The electrical box on our wet blast cabinet is a folded tray of 2 mm sheet, 450 x 600 mm outside, open at the front. Its door must seal to IP54 against splashes. Design the part that finishes the mouth of the box.

- The door presses a foam strip, 15 mm wide, against it, 5 mm thick and squeezed to 3.5 mm. The strip needs a flat, unbroken seat all round.
- Two door locks, 175 mm to one side of the box's middle, swing cams 18 mm wide behind the part. They reach out to 213 mm from the middle and pull with about 200 N each.
- The mounting plate with all the devices, 390 x 540 mm, goes in through the mouth after the part is fitted.

The box is coated after assembly. We make 40 a year.

Folded lips would leave four corner joints right under the seal. A frame cut in one piece has none, so I laser-cut it from stainless 304 and weld it to the edges of the box.

It is 450 x 600 mm outside, flush with the box, and 400 x 550 mm inside. That leaves 5 mm all round the mounting plate as it goes in. The frame is 25 mm wide: the 15 mm strip lies in the middle with 5 mm to spare on each side, and the cams get 13 mm to bear on behind.

The thickness of 4 mm comes from the cams. Each pulls 200 N about 17 mm from the box's wall. Spread over some 50 mm of frame, 3,400 N·mm on 133 mm³ gives 25 MPa, and the seat stays flat. The extra thickness also helps the frame stay flat when it is welded to 2 mm sheet.

The model, in CadQuery:

```python
"""Box flange."""

import cadquery as cq

THICK = 4
BOX_W = 450
BOX_H = 600
BOX_LIP = 25


def pad(w, h, z0, z1, r):
    """A rectangle about the z axis with corners of radius r, extruded from z0 to z1."""
    return (
        cq.Workplane("XY", origin=(0, 0, z0))
        .rect(w, h)
        .extrude(z1 - z0)
        .edges("|Z")
        .fillet(r)
    )


flange = pad(BOX_W, BOX_H, 0, THICK, 2).cut(
    pad(BOX_W - 2 * BOX_LIP, BOX_H - 2 * BOX_LIP, 0, THICK, 3)
)

result = flange
```
